The front of a robot's forearm housing has to be closed round a rolling shaft. Take the housing's front face as zero and count forward.

- Housing: rim 246 mm across, mouth 190 mm, eight M8 threads on a 226 mm circle.
- The bearing's outer ring, 190 mm, lies in the mouth from -24.5 to -4.5 mm. It must stay inside but keep 0.5 mm of endwise freedom. Its shield, inside 179 mm, must not be touched.
- Shaft: 155 mm. Seal: 155 x 174 x 12 mm, held by a flat ring with twelve M6 screws on a 186 mm circle.
- With the forearm fully folded, the housing's rim and this part lie together on a polyurethane pad, which can push with about 48 kN in all.
- A 6 mm pin hole in the rim, midway between two screws, marks the roll's zero.
- Yearly need: 150.

One turned ring can retain the bearing, hold the seal and meet the pad. It is cut from hollow bar of 6061-T6, which keeps weight off the end of the arm.

A spigot of 189.86 mm enters the housing by 4 mm and centres the ring. It stops 0.5 mm short of the bearing's outer ring, which can float but not leave. Inside, the spigot is opened to 178 mm, and its end is chamfered to 180 mm to clear the shield.

The flange is 246 mm across, flush with the housing's rim, so the pad bears on both. It is 22 mm thick, and the M8 heads are sunk 9 mm into it.

In front of the flange a 208 mm neck holds the seal in a 174 mm seat, 12 mm deep, with a shoulder of 160 mm bore behind. The neck also has the twelve M6 threads, 14 mm deep. The pin's hole is reamed 10 mm into the rim.

The model, in CadQuery:

```python
"""Collar. z runs forward along the shaft, and the housing's front face lies at z = 190."""

import cadquery as cq

MILLED_SLIP = 0.14
PITCH = {6: 1}
TAP_DRILL = {6: 5}
CLEARANCE = {8: 9}
COUNTERBORE = {8: 14.5}
DRILL_POINT = 0.3  # of the diameter

FOREARM_BEARING_OUTSIDE = 190
SEAL_OUTSIDE, SEAL_WIDTH = 174, 12

BARREL_FRONT = 190
COLLAR_RADIUS, COLLAR_PCD, COLLAR_SCREWS = 123, 226, 8
ROLL_ZERO = 45  # degrees round the shaft, where the roll's zero hole lies
COLLAR_FRONT, SEAL_RING_PCD, SEAL_RING_SCREWS = 234, 186, 12
COLLAR_SPIGOT, COLLAR_BORE = (FOREARM_BEARING_OUTSIDE - MILLED_SLIP) / 2, 80  # radii
FLANGE_FRONT = 212
BREAK = 1  # chamfer on the square outside corners

seal_seat = COLLAR_FRONT - SEAL_WIDTH
spigot_end = BARREL_FRONT - 4
recess = BARREL_FRONT + 2

# The turned profile (radius, z)
collar = (
    cq.Workplane("XZ")
    .polyline([
        (89, spigot_end + BREAK), (89 + BREAK, spigot_end),
        (COLLAR_SPIGOT - BREAK, spigot_end), (COLLAR_SPIGOT, spigot_end + BREAK),
        (COLLAR_SPIGOT, BARREL_FRONT),
        (COLLAR_RADIUS - BREAK, BARREL_FRONT), (COLLAR_RADIUS, BARREL_FRONT + BREAK),
        (COLLAR_RADIUS, FLANGE_FRONT - BREAK), (COLLAR_RADIUS - BREAK, FLANGE_FRONT),
        (104, FLANGE_FRONT),
        (104, COLLAR_FRONT - BREAK), (104 - BREAK, COLLAR_FRONT),
        (SEAL_OUTSIDE / 2 + BREAK, COLLAR_FRONT), (SEAL_OUTSIDE / 2, COLLAR_FRONT - BREAK),
        (SEAL_OUTSIDE / 2, seal_seat),
        (COLLAR_BORE + BREAK, seal_seat), (COLLAR_BORE, seal_seat - BREAK),
        (COLLAR_BORE, recess + BREAK), (COLLAR_BORE + BREAK, recess),
        (89, recess),
    ])
    .close()
    .revolve(360, (0, 0, 0), (0, 1, 0))
)

# Counterbored screw holes through the flange
collar = (
    collar.copyWorkplane(cq.Workplane("XY", origin=(0, 0, FLANGE_FRONT)))
    .polarArray(COLLAR_PCD / 2, 22.5, 360, COLLAR_SCREWS)
    .cboreHole(CLEARANCE[8], COUNTERBORE[8], 9)
)

# Tapped holes for the seal ring: the thread, then the tap drill's run-out and point
thread_depth = 14
drill_depth = thread_depth + 2 * PITCH[6]
tapped = (
    cq.Workplane("XZ")
    .polyline([
        (0, 0), (6 / 2, 0), (6 / 2, -thread_depth), (TAP_DRILL[6] / 2, -thread_depth),
        (TAP_DRILL[6] / 2, -drill_depth), (0, -drill_depth - DRILL_POINT * TAP_DRILL[6]),
    ])
    .close()
    .revolve(360, (0, 0, 0), (0, 1, 0))
    .val()
)
seal_ring_holes = (
    cq.Workplane("XY", origin=(0, 0, COLLAR_FRONT))
    .polarArray(SEAL_RING_PCD / 2, 0, 360, SEAL_RING_SCREWS)
    .eachpoint(lambda place: tapped.moved(place), True)
)

# Each axis has a zero hole on either side of its joint: pins in the two lie against one straight edge when it stands at its zero.
zero_d, zero_drill_d = 6, 5.8
zero_floor = COLLAR_RADIUS - 10
zero_hole = (
    cq.Workplane("XZ", origin=(0, 0, 202))
    .polyline([
        (COLLAR_RADIUS, 0), (COLLAR_RADIUS, zero_d / 2), (zero_floor, zero_d / 2),
        (zero_floor, zero_drill_d / 2), (zero_floor - DRILL_POINT * zero_drill_d, 0),
    ])
    .close()
    .revolve(360, (0, 0, 0), (1, 0, 0))
    .rotate((0, 0, 0), (0, 0, 1), ROLL_ZERO)
)

result = collar.cut(seal_ring_holes).cut(zero_hole)
```
